- The thumb works this lever to swing the moving blade of a pair of hair scissors.
- All positions in mm from the pivot axis, where the two blades slide on each other (z = 0, outward positive, x toward the thumb).
- Thumb opening centred on (54.3, 19.4, 0), no smaller than 19 x 15.
- Steel blade fills z 0 to 2.2; its tail, from x = -1.6, is 7.6 wide and ends in a half circle about x = 11, round a 3 hole countersunk to 4.5 on the sliding side.
- Pivot bush: barrel 4.45; knurled flange 6.12 mean, 1.5 thick, flush at z = 4.2. It must not turn.
- Closing stop: M2 stud at (58.2, 8.9), pointing at -80° from x, reaching 2.7 deep; carries 30 N.
- The opposite half lies beyond z = 0 and needs 60° of free swing.
- Thumb force 5 to 10 N, rarely 30 N.
- Sweat, water, disinfectant; sold in several colours; 20,000 a year.

The thumb ring lies 19.4 mm to the side of the pivot line, so the shank has to sweep out from the plate. A forging in aluminium 6061-T6 gives that curve without cutting it from thick plate, and it anodises evenly in any colour.

The opening is 22 x 15.2 mm in a ring 4.5 mm thick, centred on the sliding plane. The plate's inner face is milled back to z = 0.25, and a coved step across the shank lets the opposite half pass.

The thumb's worst torque is 30 × 57.7 = 1,730 N mm. A key in the pocket, 11 mm behind the pivot, is staked through the blade's hole. With the bush as the other support it takes 157 N, which is 22 MPa in shear. Epoxy fills the 0.1 mm round the tail.

The bush's flange is pressed into a 6.1 mm recess, 1.5 mm deep, where its knurl bites. The stop gets a spot face and an M2 thread through 3.3 mm of ring wall; the stud reaches 2.7 mm deep, over six turns. It is also turned in or out to set the overlap of the blades' tips, and the 0.4 mm free under its collar lets it go in to 3.1 mm. The wall sets the opening's width: at 17 mm it would be only 2.5 mm thick, and the stud's end would stand 0.2 mm proud, or 0.6 mm turned right in, where the thumb presses to close the blades. At 15.2 mm the end lies 0.6 mm inside the wall, and still 0.2 mm inside when turned right in. That leaves only 0.2 mm over the least width of 15 mm, and a forging this small can vary by about 0.3 mm. So the punch that clears the flash from the opening also sizes it, to within 0.1 mm, and the spot face is milled at its distance from the opening's finished wall.

The model, in CadQuery:

```python
"""Thumb handle."""

import cadquery as cq
from math import copysign, cos, radians, sin, tan

BLADE_T = 2.2
SHOULDER_X = -1.6
PIVOT_D = 4.5
TANG_W, KEY_X, KEY_HOLE_D, KEY_SINK_D = 7.6, 11, 3, 4.5  # the key's hole is countersunk from the inner face
PLATE_W, NOSE_X, PLATE_END = 10.6, -0.4, 13  # the plate's sides are straight from NOSE_X to PLATE_END
PLATE_IN, PLATE_OUT = 0.25, 4.2  # inner and outer face
RING_L, RING_W, RING_T = 22, 15.2, 4.5  # RING_W leaves a wall thick enough to hide the stud's end from the thumb
RAMP_FROM, RAMP_TO = 21, 43  # the outer face falls from the plate to the ring's level
OUTER_R, INNER_R = 1, 0.8
DRAFT = 3  # for forging
STEP_AT, STEP_ANGLE, STEP_R = 21, 43, 2  # coved step that clears the other plate
WALL_X, WALL_R = SHOULDER_X + 0.2, 1.5  # rounded front of the pocket's walls
RIM_R, RIM_SHY, RIM_RUN_OUT_R = 1, 0.05, 4  # rounding of the plate's inner edge
BOND, WELL_X, WELL_W = 0.1, 6, 6  # epoxy round the tang, and under it in a well between its two seats
KEY_D, STAKED_Z = KEY_HOLE_D - 0.05, 0.4  # the key as milled, and its end once staked, well below the ride
RECESS_D, RECESS_DEPTH = 6.1, 1.5
THUMB_RING = (54.3, 19.4)
THUMB_ARCS = [(16.5, 45), (165, -9), (18, -35), (14.2, -44), (9.8, -96), (15, -70), (66, -5), (9.2, 76), (33, 26)]
STUD_D = 2
SEAT_D = 4.8
BUMPER_AT, BUMPER_ANGLE, BUMPER_WALL = (58.2, 8.9), -80, 3.3  # the stud ends inside the wall: 2.7 deep, or 3.1 turned right in
FAR = 100  # reach of cuts that run right through
BUMPER_SEAT = cq.Plane(
    origin=(*BUMPER_AT, 0),
    xDir=(0, 0, -1),
    normal=(cos(radians(BUMPER_ANGLE)), sin(radians(BUMPER_ANGLE)), 0),
)


def arc_end(x, y, heading, radius, turn):
    """End point and heading of an arc that leaves (x, y) along a heading; a positive turn is to the left."""
    a, b = radians(heading), radians(heading + turn)
    r = copysign(radius, turn)
    return x + r * (sin(b) - sin(a)), y + r * (cos(a) - cos(b)), heading + turn


def arc_ends(arcs):
    """Points and headings along the outline, from the plate's one side round to its other."""
    r = PLATE_W / 2
    ends = [(PLATE_END, r, 0)]
    for radius, turn in arcs:
        ends.append(arc_end(*ends[-1], radius, turn))
    _, y, heading = ends[-1]
    turn = -180 - heading
    ends.append(arc_end(*ends[-1], (y + r) / (1 - cos(radians(turn))), turn))
    return ends


def handle_outline(arcs, z):
    """The outline at a height, drawn in by the draft."""
    inset = abs(z) * tan(radians(DRAFT))
    r = PLATE_W / 2 - inset
    outline = cq.Workplane("XY", origin=(0, 0, z)).moveTo(NOSE_X, r).lineTo(PLATE_END, r)
    for x, y, heading in arc_ends(arcs)[1:]:
        a = radians(heading)
        outline = outline.tangentArcPoint((x + inset * sin(a), y - inset * cos(a)), relative=False)
    return outline.lineTo(NOSE_X, -r).threePointArc((NOSE_X - r, 0), (NOSE_X, r)).close().val()


def rim_cutter(arcs):
    """Rounds the edge along the plate's outline, with a run-out at each end."""
    r = PLATE_W / 2
    end, start = arc_ends(arcs)[-2:]
    first = arc_end(PLATE_END, r, 0, RIM_RUN_OUT_R, 60)
    middle = arc_end(PLATE_END, r, 0, RIM_RUN_OUT_R, 30)
    last = arc_end(end[0], end[1], end[2] + 180, RIM_RUN_OUT_R, -60)
    line = (
        cq.Workplane("XY")
        .moveTo(*first[:2])
        .threePointArc(middle[:2], (PLATE_END, r))
        .lineTo(NOSE_X, r)
        .threePointArc((NOSE_X - r, 0), (NOSE_X, -r))
        .lineTo(*start[:2])
        .tangentArcPoint(end[:2], relative=False)
        .tangentArcPoint(last[:2], relative=False)
        .wire()
    )
    a = radians(first[2])
    across = cq.Plane(origin=(first[0], first[1], 0), xDir=(-sin(a), cos(a), 0), normal=(cos(a), sin(a), 0))
    x, z = RIM_SHY - RIM_R, PLATE_IN - RIM_SHY
    bulge = RIM_R * cos(radians(45))
    return (
        cq.Workplane(across)
        .moveTo(x, z)
        .lineTo(RIM_SHY, z)
        .lineTo(RIM_SHY, z + RIM_R)
        .threePointArc((x + bulge, z + RIM_R - bulge), (x, z))
        .close()
        .sweep(line)
    )


def forging(arcs, ring):
    """A handle as it leaves the dies, which part at z = 0."""
    upper, lower = (
        cq.Solid.makeLoft([handle_outline(arcs, 0), handle_outline(arcs, z)], True)
        for z in (PLATE_OUT + 1, -RING_T / 2)
    )
    above = (  # outer face
        cq.Workplane("XZ")
        .spline([(RAMP_FROM, PLATE_OUT), (RAMP_TO, RING_T / 2)], tangents=[(1, 0), (1, 0)])
        .lineTo(FAR, RING_T / 2)
        .lineTo(FAR, FAR)
        .lineTo(-FAR, FAR)
        .lineTo(-FAR, PLATE_OUT)
        .close()
        .extrude(FAR, both=True)
    )
    handle = cq.Workplane(obj=upper).union(cq.Workplane(obj=lower)).cut(above)
    handle = (
        handle.faces()
        .filter(lambda f: abs(f.normalAt().z) > 0.5)
        .edges("not |Y")
        .fillet(OUTER_R)
    )

    flare = RING_T * tan(radians(DRAFT))
    opening = (  # thumb opening
        cq.Workplane("XY", origin=(*ring, -RING_T))
        .ellipse(RING_L / 2 + flare, RING_W / 2 + flare)
        .workplane(offset=RING_T)
        .ellipse(RING_L / 2, RING_W / 2)
        .workplane(offset=RING_T)
        .ellipse(RING_L / 2 + flare, RING_W / 2 + flare)
        .loft(ruled=True)
    )
    handle = handle.cut(opening)
    edges = [e for f in handle.faces("|Z").vals() for w in f.innerWires() for e in w.Edges()]
    return handle.newObject(edges).fillet(INNER_R)


def milled_handle(arcs, ring, seat, thread_d, wall):
    """A forging, milled to take the blade, the pivot and the closing stop."""
    step = (  # inner face and step
        cq.Workplane("XY")
        .box(FAR, 2 * FAR, FAR, centered=(False, True, False))
        .edges("|Y")
        .fillet(STEP_R)
        .translate((STEP_AT - FAR, 0, PLATE_IN - FAR))
        .rotate((0, 0, 0), (0, 0, 1), STEP_ANGLE)
    )
    handle = forging(arcs, ring).cut(step)
    handle = handle.cut(rim_cutter(arcs))  # rounded edge of the plate

    bulge = WALL_R * (1 - cos(radians(45)))
    nose = (  # the nose lies on the blade
        cq.Workplane("XZ")
        .moveTo(WALL_X, PLATE_IN + WALL_R)
        .threePointArc((WALL_X + bulge, PLATE_IN + bulge), (WALL_X + WALL_R, PLATE_IN))
        .lineTo(WALL_X + WALL_R, 0)
        .lineTo(-PLATE_W, 0)
        .lineTo(-PLATE_W, BLADE_T)
        .lineTo(WALL_X, BLADE_T)
        .close()
        .extrude(PLATE_W, both=True)
    )
    pocket_w = TANG_W + 2 * BOND
    pocket = (  # pocket for the tang, with its key
        cq.Workplane("XY")
        .slot2D(2 * KEY_X + pocket_w, pocket_w)
        .moveTo(KEY_X, 0)
        .circle(KEY_D / 2)
        .extrude(BLADE_T)
    )
    well = (  # well for the epoxy
        cq.Workplane("XY", origin=(WELL_X, 0, BLADE_T))
        .slot2D(TANG_W, WELL_W, 90)
        .extrude(BOND)
    )
    return (
        handle.cut(nose)
        .cut(pocket)
        .cut(well)
        .copyWorkplane(cq.Workplane("XY", origin=(0, 0, PLATE_OUT)))
        .cboreHole(PIVOT_D, RECESS_D, RECESS_DEPTH)
        .cut(cq.Workplane(seat).circle(SEAT_D / 2).extrude(2))
        .cut(cq.Workplane(seat).circle(thread_d / 2).extrude(-(wall + 1.5)))
    )


milled = milled_handle(THUMB_ARCS, THUMB_RING, BUMPER_SEAT, STUD_D, BUMPER_WALL)

staked = cq.Workplane("XY", origin=(KEY_X, 0, STAKED_Z))
sink_r = KEY_SINK_D / 2 - STAKED_Z
sink = cq.Solid.makeCone(sink_r, 0, sink_r, cq.Vector(KEY_X, 0, STAKED_Z))

result = (
    milled.cut(staked.circle(KEY_HOLE_D / 2).extrude(-STAKED_Z))
    .union(staked.circle(KEY_HOLE_D / 2).extrude(BLADE_T - STAKED_Z))
    .union(cq.Workplane(obj=sink))
)
```
